Two welded frames of a tracked machine bolt together side by side, and the gap between them has to be filled before the screws are tightened. The gap is nominally 2 mm on each side of the machine, but welding can leave anything from 0.5 to 4. On each side two M12 screws, 160 mm apart on a level line, pass through 13.5 mm holes in both plates. The plates overlap over a height of 46 mm, with the holes 25 above the lower edge. Each screw has a 24 mm washer and clamps with about 37 kN. The joint is outdoors and is taken apart for large repairs. The yearly need is 200 at the nominal thickness.

One strip under both screws is easier to place than two loose washers, and cannot turn once both screws are in. It is 196 mm long and 36 wide with round ends, so it reaches 6 mm past the 24 mm washers all round and still fits the 46 mm overlap.

The holes are 14.5 mm, 1 mm more than those in the frames. The frames then decide where the screws sit, and the strip never blocks one.

It only works in compression, so mild steel S235 is enough. Laser cutting from 2 mm sheet needs no tool, and the same drawing can be cut from 0.5 to 4 mm sheet for other gaps. I have it zinc plated: a thick paint film would settle under 37 kN and let the screws go slack.

The part in FreeCAD (millimetres):

```python
"""Frame shim, drawn where it sits in the machine: x to the rear from the sprocket axle, y up from the floor.
The overlap's lower edge is at y = 330."""

import FreeCAD as App
import Part
from FreeCAD import Vector

SKIN = 2
CLEAR = {5: 5.5, 6: 6.6, 8: 9, 10: 11, 12: 13.5, 14: 14.5, 20: 21}
FIT_GAP = SKIN  # weldments go into each other with this room a side, which shims of 0.5 to 4 then fill to suit
FRAME_BOLTS = [(-393, 355), (-233, 355)]


def holes(shape, points, d, depth):
    drills = [Part.makeCylinder(d / 2, depth + 2, Vector(x, y, -1)) for x, y in points]
    return shape.cut(drills)


def slot(start, end, width):
    """Face of a level slot, its end arcs centred on start and end."""
    (x0, y0), (x1, y1), r = start, end, width / 2
    a, b = Vector(x0, y0 - r, 0), Vector(x1, y1 - r, 0)
    c, d = Vector(x1, y1 + r, 0), Vector(x0, y0 + r, 0)
    return Part.Face(Part.Wire([
        Part.LineSegment(a, b).toShape(),
        Part.Arc(b, Vector(x1 + r, y1, 0), c).toShape(),
        Part.LineSegment(c, d).toShape(),
        Part.Arc(d, Vector(x0 - r, y0, 0), a).toShape(),
    ]))


screws = FRAME_BOLTS
d = 12

wide = 3 * d
part = slot(screws[0], screws[-1], wide).extrude(Vector(0, 0, FIT_GAP))
part = holes(part, screws, CLEAR[d] + 1, FIT_GAP)

result = part
Part.show(result)
```
